A thin rod inside a robot's forearm turns the tool flange, and at its front end a small gear must pass the torque to a 46-tooth, module 1 spur wheel with a face of 8 mm, 32 mm off the rod's axis. Measured forward from the forearm's end face, the wheel's teeth lie from 13 to 21 mm, the rod steps from 8 down to 7.005 mm at 11 mm, where a 1 mm bronze washer also bears, and the inner ring of a 7 × 22 × 7 mm ball bearing starts at 23 mm. The peak is 1.1 Nm at the rod, at about 1,400 rpm, and more while the wrist tilts, in oil, with reversals, for 1,500 robots a year.

The centre distance fixes the tooth count: 2 × 32 / 1 − 46 = 18 teeth, which makes the gear 20 mm across. The teeth are 10 mm long, so they cover the wheel's 8 mm face with a margin at the rear.

There is little room for a key on a 7 mm shaft, and none is needed. The bore is ground 0.02 mm under the rod, and by my estimate the press fit grips with about 20 Nm, against 1.1 Nm at peak. The gear is pushed up to the rod's step, which sets its place. A lead-in of 0.5 mm, as at the front of the bore, would open to 7.985 mm at the rear face, so the 8 mm step would meet a ring only 0.0075 mm wide and dig into the lead-in. The lead-in at the rear is therefore 0.2 mm: it opens to 7.385 mm, which leaves the step a ring 0.3 mm wide. The rod's designer is asked to keep the corner radius at the step under 0.2 mm, so that it clears the lead-in.

In front a hub of 11.5 mm, 2 mm long, touches only the bearing's inner ring and keeps the teeth off its outer ring. The blank is turned from case-hardening steel, hobbed, hardened 0.3 mm deep and ground in the bore. That gives hard flanks over a tough core.

The part in build123d (millimetres):

```python
"""Rod pinion."""

import math
from collections import namedtuple
from build123d import *

Gear = namedtuple("Gear", "module teeth shift")
Ring = namedtuple("Ring", "bore outside width")  # bearings, seals, washers
Profile = namedtuple("Profile", "outside inside")  # a turned piece: (diameter, level) along its axis
LEAD_IN = 0.5
LIGHT_PRESS = 0.02
BALL_FIT = 0.01
BACKLASH = 0.02  # of each plain spur wheel, in modules
PRESSURE_ANGLE = 20


def polar(r, angle, centre=(0, 0)):
    return centre[0] + r * math.cos(math.radians(angle)), centre[1] + r * math.sin(math.radians(angle))


def tip(gear):
    return gear.module * (gear.teeth + 2 + 2 * gear.shift)


def stepped(start, *steps, inside=False):
    """A shaft or bore from level start through steps (diameter, end level), with a lead-in on each outer corner."""
    points, out = [], -1 if inside else 1
    for k, (d, end) in enumerate(steps):
        before, after = (steps[i][0] if 0 <= i < len(steps) else d - 9 * out for i in (k - 1, k + 1))
        lead = d - 2 * LEAD_IN * out
        points += [(lead, start), (d, start + LEAD_IN)] if (d - before) * out > 3 * LEAD_IN else [(d, start)]
        points += [(d, end - LEAD_IN), (lead, end)] if (d - after) * out > 3 * LEAD_IN else [(d, end)]
        start = end
    return points


def bored(start, *steps):
    return stepped(start, *steps, inside=True)


FOREARM = 600
TOOTH_TAPER = 0.75  # degrees, on each flank
TUBE_END = 457
WRIST_BACK, WRIST_POCKET = TUBE_END - FOREARM, -120
CENTRE_GEAR = Gear(1, 18, 0)
ROD_BEARING = Ring(7, 22, 7)
ROD_TEETH = (11, 21)
ROD_SEAT = ROD_BEARING.bore + BALL_FIT / 2
ROD_GRIP = ROD_SEAT - LIGHT_PRESS
REAR_LEAD_IN = 0.2  # of the bore; leaves the rod's 8 mm step a ring 0.3 wide to stand against
ROD_PINION = Profile(stepped(ROD_TEETH[0], (tip(CENTRE_GEAR), ROD_TEETH[1]), (11.5, WRIST_POCKET - WRIST_BACK)), [(ROD_GRIP + 2 * REAR_LEAD_IN, ROD_TEETH[0]), (ROD_GRIP, ROD_TEETH[0] + REAR_LEAD_IN),
                      *bored(ROD_TEETH[0], (ROD_GRIP, WRIST_POCKET - WRIST_BACK))[2:]])


def half_section(profile):
    outside, inside = profile
    inside = inside or [(0, outside[0][1]), (0, outside[-1][1])]
    with BuildSketch(Plane.XZ) as section:
        with BuildLine():
            Polyline(*dict.fromkeys((d / 2, z) for d, z in [*outside, *inside[::-1]]), close=True)
        make_face()
    return section.sketch


def tooth_half_angle(module, teeth, shift, backlash, r):
    """Half the angle, in degrees, that an involute tooth fills at radius r."""
    alpha = math.radians(PRESSURE_ANGLE)
    there = math.acos(min(1, module * teeth / 2 * math.cos(alpha) / r))
    return math.degrees((math.pi / 2 + 2 * shift * math.tan(alpha) - backlash) / teeth + math.tan(alpha) - alpha - math.tan(there) + there)


def tooth_gap(gear, backlash):
    """The gap beside the tooth that is centred on +x."""
    top, root = tip(gear) / 2 + 0.05 * gear.module, tip(gear) / 2 - 2.25 * gear.module
    foot = max(root, gear.module * gear.teeth / 2 * math.cos(math.radians(PRESSURE_ANGLE)))
    flank = [(r, tooth_half_angle(*gear, backlash, r)) for r in (foot, 0.6 * foot + 0.4 * top, top)]
    near, far = [polar(r, a) for r, a in flank], [polar(r, 360 / gear.teeth - a) for r, a in flank]
    with BuildSketch() as gap:
        with BuildLine():
            ThreePointArc(*near)
            ThreePointArc(*far)
            Polyline(near[2], polar(top + gear.module, 180 / gear.teeth), far[2])
            Polyline(*dict.fromkeys([near[0], polar(root, flank[0][1]), polar(root, 360 / gear.teeth - flank[0][1]), far[0]]))
        make_face()
    return gap.sketch


def thinning(taper, level):
    """How much thinner than nominal a tapered tooth is at a level."""
    return 2 * taper.way * (taper.even - level) * math.tan(math.radians(TOOTH_TAPER))


def cut_teeth(gear, start, end, taper=None):
    """Cuts spur teeth into the blank that is being built."""
    if taper:
        thinner = {start: thinning(taper, start), end - taper.relief: thinning(taper, end - taper.relief), end: thinning(taper, end - 2 * taper.relief)}
        space = loft([Pos(0, 0, level) * tooth_gap(gear, by / gear.module) for level, by in thinner.items()], ruled=True, mode=Mode.PRIVATE)
    else:
        space = extrude(Pos(0, 0, start) * tooth_gap(gear, BACKLASH), end - start, dir=(0, 0, 1), mode=Mode.PRIVATE)
    with PolarLocations(0, gear.teeth):
        add(space, mode=Mode.SUBTRACT)


with BuildPart() as pinion:
    revolve(half_section(ROD_PINION), Axis.Z)
    cut_teeth(CENTRE_GEAR, *ROD_TEETH)

result = pinion.part
```
